Behind each small motor in a cat toy's gear case, something must hold the can in place and keep its live terminals away from the gears running alongside; the case takes two, so 400,000 a year. Measured back from the motor's rear face, its central boss is 3 mm across and 0.6 mm high, and terminals 1.4 mm high stand 4.5 mm either side of centre. The pocket's mouth, 12.9 mm across and 10.9 mm over its flats, runs from 1.7 to 2.7 mm, where the case ends and a gear cover's rim lies on its face. From the centre, parallel to the flats and in line with the terminals, a channel 2.6 mm wide leads 7.4 mm to the case's front and carries two 0.8 mm leads, side by side, at 0.8 to 1.7 mm.

The cap fills the last millimetre of the pocket, so its plate is 1 mm thick and ends flush at 2.7 mm. The gear cover's rim lies on it with no gap, so a cap left proud would hold the cover off the case, and a motor slightly over length is enough to do it. The plate must lose 0.2 mm from its top, to be 0.8 mm thick and end at 2.5 mm; the rim still stops it from working out. It is 0.04 mm larger than the mouth and presses in without screws or glue. A 0.3 mm chamfer starts it straight.

A round seat 5 mm across stands 1.7 mm down from the plate onto the motor's rear face and holds the can forward. Its 2.96 mm bore grips the rear boss and centres it. The seat also keeps the plate 0.3 mm above the terminals, and leaves room round it for a lead to pass.

A tongue 2.5 mm wide reaches 7.2 mm from the centre and roofs the channel, so the leads stay below the case's face. ABS insulates the terminals and yields enough for the press fit. With a flat top and every feature facing one way, the mould simply opens and closes.

The part in FreeCAD (millimetres):

```python
"""Motor cap."""

import math
import FreeCAD as App
import Part
from FreeCAD import Vector

SEAM, PRESS, LEAD_IN = 0.1, 0.04, 0.3  # PRESS: how much the bore is under the boss's size, and the plate over the mouth's
FINE_MODULE = 0.3
MODULE = 0.4
CLOSER = 0.03  # the centres stand this much closer, as load pushes the gears apart on their pins
MOTOR_TEETH, FIRST_TEETH, PINION_TEETH, SECOND_TEETH, OUTPUT_TEETH = 9, 30, 10, 34, 35
SECOND_ANGLE, FIRST_ANGLE, MOTOR_ANGLE = -5, 14.5, 117  # the motor's pinion passes the second gear's wheel by 0.6
CASE_FACE = 9.9
MOTOR_D = 12
MOTOR_FLATS = 10
MOTOR_L = 15
MOTOR_FACE = 7.8
LID_T = 1
LID_PLAY = 0.45
LID_SEAT_D = 5
LEAD_WAY_W = 2.6
REAR_BOSS_D = 3
CASE_FRONT = 22.2


def polar(origin, distance, angle):
    return (origin[0] + distance * math.cos(math.radians(angle)), origin[1] + distance * math.sin(math.radians(angle)))


SECOND_AT = polar((0, 0), MODULE * (PINION_TEETH + OUTPUT_TEETH) / 2 - CLOSER, SECOND_ANGLE)
FIRST_AT = polar(SECOND_AT, MODULE * (PINION_TEETH + SECOND_TEETH) / 2 - CLOSER, FIRST_ANGLE)
MOTOR_AT = polar(FIRST_AT, FINE_MODULE * (MOTOR_TEETH + FIRST_TEETH) / 2 - CLOSER, MOTOR_ANGLE)
MOTOR_REAR = MOTOR_FACE - MOTOR_L


def can_outline(more=0):
    """The motor can's section: round, with two flats."""
    r = MOTOR_D / 2 + more
    y = MOTOR_FLATS / 2 + more
    x = math.sqrt(r**2 - y**2)
    sides = [
        Part.Arc(Vector(x, -y, 0), Vector(r, 0, 0), Vector(x, y, 0)),
        Part.LineSegment(Vector(x, y, 0), Vector(-x, y, 0)),
        Part.Arc(Vector(-x, y, 0), Vector(-r, 0, 0), Vector(-x, -y, 0)),
        Part.LineSegment(Vector(-x, -y, 0), Vector(x, -y, 0)),
    ]
    return Part.Face(Part.Wire([side.toShape() for side in sides]))


def make_motor_cap():
    """z = 0 on the motor's rear face. It centres the rear boss, holds the can down, and walls the terminals off from the other train; its tongue shuts the leads in."""
    top = CASE_FACE + MOTOR_REAR
    bottom = top - LID_T
    plate = can_outline(LID_PLAY + PRESS / 2).translated(Vector(0, 0, bottom)).extrude(Vector(0, 0, LID_T))
    tongue_w = LEAD_WAY_W - SEAM
    tongue = Part.makeBox(CASE_FRONT - MOTOR_AT[0] - 2 * SEAM, tongue_w, LID_T, Vector(0, -tongue_w / 2, bottom))
    cap = plate.fuse(tongue).removeSplitter()
    cap = cap.makeChamfer(LEAD_IN, [e for e in cap.Edges if abs(e.CenterOfMass.z - bottom) < 1e-4])
    cap = cap.fuse(Part.makeCylinder(LID_SEAT_D / 2, bottom)).removeSplitter()
    cap = cap.cut(Part.makeCylinder((REAR_BOSS_D - PRESS) / 2, bottom))
    cap = cap.cut(Part.makeCone(REAR_BOSS_D / 2 + LEAD_IN / 2, REAR_BOSS_D / 2 - LEAD_IN / 2, LEAD_IN))
    return cap.removeSplitter()


result = make_motor_cap()
Part.show(result)
```
